Each gripper has two of these, so 6,000 a year; they tie the jaws to a sliding yoke and keep them centred. The part joins two parallel pivots 31 mm apart, each a pair of flanged bearings 3 × 8 × 4 mm set back to back with their 9.5 × 0.9 mm flanges outward, 8 mm over both. It swings through 27°, carries about 4.4 N of push or pull, and must also resist twisting, because it keeps the jaw from rolling about its guide rod; the neighbouring link's pivot comes as near as 13.6 mm.

A flat bar with two eyes does the job, and at 6,000 a year it can be laser-cut from 6 mm plate with no tooling. The material is 7075-T6, black anodised.

The thickness comes from the bearings: 8 mm less two flanges leaves 6.2, so 6 mm lets the front flange seat while the rear one keeps 0.2 mm of air. The two bearings' bodies then fill the eye, and their ball rows, 4 mm apart, resist the twist.

Laser-cut holes are too rough for bearings, so the eyes are reamed to 8.02 mm, which leaves room for retaining compound. The eyes are 10 mm outside, 1 mm of wall, and the nearest eyes of the two links stay 3.6 mm apart. The shank is 4 mm wide: 4.4 N on 24 mm² is 0.2 MPa. Fillets of 5 mm radius lead it into the eyes.

The part in FreeCAD (millimetres):

```python
"""Link. Along y, on z = 0. In each eye the front bearing stops on its flange, and the rear one on the front one."""

import math

import FreeCAD as App
import Part
from FreeCAD import Vector

BREAK = 0.3
BOND_GAP = 0.02  # for retaining compound round the bearings, whose thin rings a safe press would pinch
LINK_L, LINK_EYE_D, LINK_W, LINK_FILLET = 31, 10, 4, 5
LINK_T = 6
BEARING_D = 8
BEARING_SEAT_D = BEARING_D + BOND_GAP


def round_edges(part, d):
    return [e for e in part.Edges if isinstance(e.Curve, Part.Circle) and abs(2 * e.Curve.Radius - d) < 1e-4]


def link_outline():
    eye_r = LINK_EYE_D / 2
    # centre of the fillet between the bar's side and the eye
    cx = LINK_W / 2 + LINK_FILLET
    angle = math.acos(cx / (eye_r + LINK_FILLET))
    cy = LINK_L / 2 - (eye_r + LINK_FILLET) * math.sin(angle)

    def fillet_point(side, a):
        return Vector(side * (cx - LINK_FILLET * math.cos(a)), cy + LINK_FILLET * math.sin(a), 0)

    right = [fillet_point(1, a) for a in (0, angle / 2, angle)]
    left = [fillet_point(-1, a) for a in (angle, angle / 2, 0)]
    half = [
        Part.LineSegment(Vector(LINK_W / 2, -cy, 0), right[0]).toShape(),
        Part.Arc(*right).toShape(),
        Part.Arc(right[-1], Vector(0, LINK_L / 2 + eye_r, 0), left[0]).toShape(),
        Part.Arc(*left).toShape(),
    ]
    other_half = [e.rotated(Vector(0, 0, 0), Vector(0, 0, 1), 180) for e in half]
    return Part.Face(Part.Wire(half + other_half))


link = link_outline().extrude(Vector(0, 0, LINK_T))
for y in (-LINK_L / 2, LINK_L / 2):
    link = link.cut(Part.makeCylinder(BEARING_SEAT_D / 2, LINK_T + 2, Vector(0, y, -1)))
link = link.makeChamfer(BREAK, round_edges(link, BEARING_SEAT_D))

result = link
Part.show(result)
```
